A robot arm for hosed-down food lines has a back-up battery behind a small plate in its base. This part seals that plate. Datum: the centre of the plate, x across, y up.

- Plate: stainless sheet, 102 × 118 mm, 3 mm corners, only 2 mm thick. It must not bow between its screws.
- Frame behind it: flat stainless, with an opening 76 mm wide from y = -45 to +46.
- Four M4 screws at (±43, +52) and (±43, -51). Each passes through a steel ring, 7 mm outside and 1.4 mm high, which sets the gap between plate and frame. A bonded seal under each screw's head keeps water out of the ring's bore.
- Keeps out water 1 m deep, at 0 to 40 °C.
- The plate comes off whenever the battery is changed.
- 1,500 a year.

The thin plate decides the material. Solid rubber would push a 2 mm sheet outwards over the 103 mm between screws, so I use soft closed-cell EPDM sponge. It is 2 mm thick and closes to the rings' 1.4 mm, a squeeze of 30 %.

The outline stays 0.3 mm inside the plate's edge, so that nothing shows or catches the hose jet. The inner window is 80 × 96 mm, 2 to 3 mm outside the frame's opening. That gives a band 10.7 mm wide, enough to take the screws inside it.

The four holes are 7.2 mm, to slip over the 7 mm rings without trapping sponge under them. A steel-rule die cuts outline, window and holes in one stroke, which suits a flat part with no tight sizes.

The part in FreeCAD (millimetres):

```python
"""Battery gasket. Here y is counted from the foot of the base, so the plate's centre is at y = 83; z = 0 is the frame's face."""

import FreeCAD as App
import Part
from FreeCAD import Vector

SPONGE_SHEET, SPONGE = 2, 1.4  # the battery plate's gasket, free and between its stops
GASKET_STOP = (4.2, 7, SPONGE)


def oblong(x0, x1, y0, y1, r, inset=0.0, least=2):
    """A rounded block as thick as the sheet, its outline moved inward by inset; a corner that would vanish keeps the least radius."""
    block = Part.makeBox(x1 - x0 - 2 * inset, y1 - y0 - 2 * inset, thick, Vector(x0 + inset, y0 + inset, 0))
    upright = [e for e in block.Edges if e.BoundBox.ZLength > thick / 2]
    return block.makeFillet(max(r - inset, min(r, least)), upright)


def pairs(*points):
    return [(s * x, y) for x, y in points for s in (1, -1)]


def discs(points, radius):
    return [Part.makeCylinder(radius, thick, Vector(x, y, 0)) for x, y in points]


BATTERY_PLATE = (-51, 51, 24, 142, 3)
BATTERY_SCREWS = pairs((43, 135), (43, 32))

thick = SPONGE_SHEET
hole = GASKET_STOP[1] + 0.2
edge = oblong(*BATTERY_PLATE, inset=0.3)
window = oblong(*BATTERY_PLATE, inset=11)
screws = BATTERY_SCREWS

# The window leaves a full ring of sponge around each screw
window = window.cut(discs(screws, 5.4))
sheet = edge.cut(window).cut(discs(screws, hole / 2))

result = sheet
Part.show(result)
```
